This white shell forms the cockpit, side panels and tail of a 20 g indoor quadcopter and shields its circuit board. Dimensions in mm from the craft's centre on the floor, z up, nose toward -y.

- Carry 20 N down on the cockpit at (0, -5.2) without touching the chips. The board's top is z 21.1; only round (±9.5, -6.7) and (±9.5, 6.8) is it both bare and supported, by walls 0.8 wide.
- Clear four rotor rings: axes (±22.25, ±22.25), lip radius 17.6.
- Carry a black deck at z 24.4, with 1.0 studs at (±10.7, -4.4) and (0, -17.7). Its cockpit opening spans y -16.5 to -0.5 on the centreline, 10.6 at its widest. Its hoop stands through the shell, with rear edge (0, 0.8), (±1.9, 0.9), (±4, 7.2).
- Rest the tail on a tie, z 23.1, y 22.25.
- Cover an aerial at z 24.8, reaching y 26.8.
- Let the board's lamps show through.
- 200,000 a year.

White ABS, 0.9 mm thick, lets the lamps glow through and moulds in a plain open-and-shut tool.

The 20 N load settles the underside. Four feet, 1.4 mm at the tip, stand over the supported spots and stop 0.1 mm above the board, so they touch only when the shell is pressed. The load lies 1.5 mm behind the front pair in a 13.5 mm span, so each front foot takes 8.9 N, or 5.8 MPa at its tip. Ribs 0.95 mm thick tie the feet to cockpit and tail, and a bulkhead stiffens the cockpit between the front pair. Beside the hoop's window, which interrupts the shell between cockpit and tail, the panel thickens to 1.5 mm.

The studs pass through 1.25 mm holes. The sides are scalloped to 17.8 mm radius, which clears the ring lips by about 0.15 mm. The tail runs to about y = 29 and covers the aerial's end.

The model, in CadQuery:

```python
"""Canopy spine."""

import math
import cadquery as cq

ROTOR_PITCH = 44.5  # between neighbouring axes
ARM = ROTOR_PITCH / 2
DRAFT = 0.6
LIP_Z = 23.1
SHELL = 0.9
SKIRT_DRAFT = 2
SEAM = 0.15
PANEL_Z = 24.4  # the deck bears on the spine's side panels here
WING_Z = PANEL_Z + SHELL
SPINE_SCALLOP_R = 17.8
HOOP_EDGE = [(0, 0.8), (1.9, 0.9), (4, 7.2)]  # rear edge of the hoop behind the cockpit
COCKPIT_ROWS = [
    (-17, 26.1, (1.9, 26), (5.6, 22.9)),
    (-13, 28.1, (2, 27.95), (6, 24.3)),
    (-9, 29.3, (2.2, 29.15), (6, 25.6)),
    (-5, 29.8, (2.3, 29.6), (6, 25.5)),
    (0.6, 28.9, (1.9, 28.8), (6, 24.9)),
]
COCKPIT_FRONT, COCKPIT_CORNER_R = (2.1, -16.3), 2
COCKPIT_CHEEK = [(4.1, -12.8), (5.1, -8.4)]
COCKPIT_REAR = [(4.4, -0.1), (2, -1), (0, -0.7)]
TAIL_ROWS = [
    (0, 28.85, (1.9, 28.8), (4.6, 25.6), (8.4, 24.1)),
    (7.5, 28.85, (1.55, 28.8), (4.1, 25.6), (8.2, 24.1)),
    (15, 28.7, (1.25, 28.65), (3.6, 25.7), (7.6, 24.1)),
    (22.5, 28.15, (1.05, 28.1), (3.1, 25.6), (6.4, 24)),
    (30, 27.25, (0.9, 27.2), (2.6, 25.2), (5.4, 23.9)),
]
TAIL_END, TAIL_TIP_R = [(5, 25.1), (2.9, 26.9), (2.2, 28.8)], 2
TAIL_SKIRT = [(-30, PANEL_Z - SHELL), (5, PANEL_Z - SHELL), (7, LIP_Z), (23, LIP_Z), (30, 25.2)]  # (y, z); it rests on the rear tie
FLANGE_EDGE = [(0, -19), (1.4, -19), (1.4, -15.6), (4.4, -9), (9.3, -7.7), (13, -4.9), (16.4, -3.4), (17.2, 0), (17.7, 6)]  # under the deck
STUDS = [(10.7, -4.4), (-10.7, -4.4), (0, -17.7)]  # heat stakes
STUD_HOLE = 1.25
GATE_MARKS, GATE_MARK_D, GATE_MARK_DEPTH = [(-5.2, 29.8), (14.4, 28.7)], 1.1, 0.12  # (y, z) on cockpit and tail
CREASE_R = 0.8
PAD_AT, PAD_SIZE, PAD_T = (6.9, -1), (5, 9), 1.5  # the spine is thicker beside the hoop's window
FEET = [(9.2, -6.7), (9.55, 6.8)]  # on each side; pressed down, the spine stands on bare board over the cradle's walls
FOOT_D, FOOT_GAP = 1.4, 0.1
BRACE_T, BRACE_Z, BRACE_FROM = 0.95, 22.2, (3.8, 4.7)  # a rib ties each foot to the cockpit or the tail
BULKHEAD_Z = 24  # between the front feet, inside the cockpit
BOARD_Z, BOARD_T = 20.3, 0.8


def lean(height, angle=DRAFT):
    return height * math.tan(math.radians(angle))


def both_sides(points):
    """A half outline from the middle round to the middle, and its mirror image."""
    return [*points, *[(-x, y) for x, y in reversed(points) if x]]


UNDER = 15  # the canopy's outer bodies reach down to here, and their rooms further


def inset(line, wall):
    """A line of corners (x, z), moved square to itself toward its underside."""
    normals = [cq.Vector(a[1] - b[1], b[0] - a[0]).normalized() for a, b in zip(line, line[1:])]
    pairs = zip([normals[0], *normals], [*normals, normals[-1]])
    moved = [cq.Vector(*p) - (m + n) * (wall / (1 + m.dot(n))) for p, (m, n) in zip(line, pairs)]
    return [(p.x, p.y) for p in moved]


def rounded(wire, radius, where):
    """A flat closed wire with a radius at the chosen corners."""
    face = cq.Face.makeFromWires(wire)
    return face.fillet2D(radius, [v for v in face.Vertices() if where(v)]).outerWire()


def flared(width, depth, height, angle, radius=0.0):
    """A centred block that grows upward with draft."""
    grow = lean(height, angle)
    base = cq.Sketch().rect(width, depth)
    top = cq.Sketch().rect(width + 2 * grow, depth + 2 * grow)
    if radius:
        base = base.vertices().fillet(radius)
        top = top.vertices().fillet(radius + grow)
    return cq.Workplane().placeSketch(base, top.moved(cq.Location(cq.Vector(0, 0, height)))).loft()


def hill(rows, wall=0.0, radius=0.0):
    """A body lofted along y through symmetric rows; with a wall, the room under it."""
    floor = UNDER - 2 * bool(wall)
    sections = []
    for y, middle, *corners in rows:
        line = inset([*[(-x, z) for x, z in reversed(corners)], (0, middle), *corners], wall)
        points = [*reversed(line), (line[0][0], floor), (line[-1][0], floor)]
        section = cq.Wire.makePolygon([cq.Vector(x, y, z) for x, z in points], close=True)
        if radius:
            side = line[-1][0]
            section = rounded(section, radius, lambda v: 0.01 < abs(v.X) < side - 0.01)
        sections.append(section)
    return cq.Workplane(obj=cq.Solid.makeLoft(sections))


def scallops(radius, height):
    """Four cones round the ducts that have this radius at this height and give the skirts their draft."""
    cone = cq.Solid.makeCone(radius - lean(12, SKIRT_DRAFT), radius + lean(12, SKIRT_DRAFT), 24)
    return (
        cq.Workplane("XY", origin=(0, 0, height - 12))
        .rarray(ROTOR_PITCH, ROTOR_PITCH, 2, 2)
        .eachpoint(lambda loc: cone.moved(loc), True)
    )


def drafted(outline, wall, radius):
    """An upright body with draft that has this half outline at the height of the wings, less a wall; a radius rounds its rear end."""
    low = UNDER - 3
    rear = max(y for _, y in outline)
    plan = cq.Wire.makePolygon([cq.Vector(x, y, low) for x, y in both_sides(outline)], close=True)
    plan = rounded(plan, radius, lambda v: v.Y > rear - 0.01)
    plan = plan.offset2D(lean(WING_Z - low, SKIRT_DRAFT) - wall, "intersection")[0]
    return cq.Workplane().add(plan).toPending().extrude(20, taper=SKIRT_DRAFT)


def under_line(line):
    """All that lies under a line (y, z), from side to side."""
    return (
        cq.Workplane("YZ")
        .polyline([*reversed(line), (line[0][0], UNDER - 2), (line[-1][0], UNDER - 2)])
        .close()
        .extrude(2 * ARM, both=True)
    )


def cockpit_plan(grow=0.0):
    """The cockpit's outline, as an upright body with draft."""
    x, y = COCKPIT_FRONT
    far_cheek, far_middle = [(-cx, cy) for cx, cy in reversed(COCKPIT_CHEEK)]
    outline = (
        cq.Workplane("XY", origin=(0, 0, PANEL_Z - 2))
        .moveTo(-x, y)
        .lineTo(x, y)
        .threePointArc(*COCKPIT_CHEEK)
    )
    for point in [*both_sides(COCKPIT_REAR), far_cheek]:
        outline = outline.lineTo(*point)
    wire = outline.threePointArc(far_middle, (-x, y)).close().val()
    wire = rounded(wire, COCKPIT_CORNER_R, lambda v: v.Y < COCKPIT_CHEEK[0][1])
    wire = wire.offset2D(grow + lean(4, 1), "intersection")[0]
    return cq.Workplane().add(wire).toPending().extrude(9, taper=1)


def spine_plan(wall=0.0):
    outline = [(ARM, -ARM), (ARM, TAIL_END[0][1] - 3), *TAIL_END]
    return drafted(outline, wall, TAIL_TIP_R).cut(scallops(SPINE_SCALLOP_R + wall, PANEL_Z))


def spine_shape(wall=0.0):
    """Side panels, tail and cockpit as one body; with a wall, the room under them."""
    radius = 0 if wall else CREASE_R
    height = PANEL_Z - UNDER + wall
    cockpit = hill(COCKPIT_ROWS, wall, radius).intersect(cockpit_plan(-wall))
    return (
        cq.Workplane("XY", origin=(0, 0, PANEL_Z - wall - height))
        .box(2 * ARM + 2, 3 * ARM, height, centered=(True, True, False))
        .union(hill(TAIL_ROWS, wall, radius))
        .union(cockpit)
        .intersect(spine_plan(wall))
    )


def spine_body():
    """The spine's outside, as a solid."""
    # the flange's edge, and the window in which the deck's hoop stands
    (xa, ya), (xb, yb), (xc, yc) = HOOP_EDGE
    plane = cq.Workplane("XY", origin=(0, 0, PANEL_Z - 2))
    flange = (
        plane.polyline(both_sides([(0, -2 * ARM), (2 * ARM, -2 * ARM), (2 * ARM, FLANGE_EDGE[-1][1]), *reversed(FLANGE_EDGE)]))
        .close()
        .extrude(10)
    )
    window = (
        cq.Workplane("XY", origin=(0, 0, PANEL_Z - 2))
        .polyline(both_sides([(0, -2), (xc + 0.4, -2), (xc + 0.4, yc + SEAM), (xc - SEAM, yc + SEAM), (xb - SEAM, yb + SEAM), (xa, ya + SEAM)]))
        .close()
        .extrude(10)
    )
    holes = (
        cq.Workplane("XY", origin=(0, 0, PANEL_Z - 2))
        .pushPoints(STUDS)
        .circle(STUD_HOLE / 2)
        .extrude(10)
    )
    marks = (
        cq.Workplane()
        .pushPoints([(0, y, z - GATE_MARK_DEPTH) for y, z in GATE_MARKS])
        .cylinder(1, GATE_MARK_D / 2, centered=(True, True, False))
    )
    openings = flange.union(window).union(holes).cut(cockpit_plan())
    return spine_shape().cut(openings).cut(marks)


def spine_feet():
    """Four feet with their ribs, and a bulkhead in the cockpit; all thin downward."""
    sole = BOARD_Z + BOARD_T + FOOT_GAP
    feet = flared(2 * BRACE_FROM[1], SHELL, GATE_MARKS[0][1] - BULKHEAD_Z, DRAFT).translate((0, FEET[0][1], BULKHEAD_Z))
    for (x, y), start in zip(FEET, BRACE_FROM):
        rib = flared(x - start, BRACE_T, WING_Z - BRACE_Z, DRAFT)
        foot = cq.Workplane(obj=cq.Solid.makeCone(FOOT_D / 2, FOOT_D / 2 + lean(PANEL_Z - sole, 1), PANEL_Z - sole))
        for side in (1, -1):
            feet = feet.union(rib.translate((side * (x + start) / 2, y, BRACE_Z)))
            feet = feet.union(foot.translate((side * x, y, sole)))
    return feet


def spine_room():
    # the pads, which also run under the cockpit's walls
    pad = flared(*PAD_SIZE, 2 * PAD_T, SKIRT_DRAFT, radius=1)
    depth = PAD_SIZE[1] / 2 - PAD_AT[1]
    pads = (
        flared(2 * PAD_AT[0], depth, 2 * PAD_T, SKIRT_DRAFT)
        .translate((0, PAD_AT[1] - PAD_SIZE[1] / 2 + depth / 2, 0))
        .union(pad.translate((PAD_AT[0], PAD_AT[1], 0)))
        .union(pad.translate((-PAD_AT[0], PAD_AT[1], 0)))
        .translate((0, 0, PANEL_Z - PAD_T))
        .cut(cockpit_plan(-SHELL))
    )
    return spine_shape(SHELL).union(under_line(TAIL_SKIRT)).cut(pads).cut(spine_feet())


result = spine_body().cut(spine_room())
```
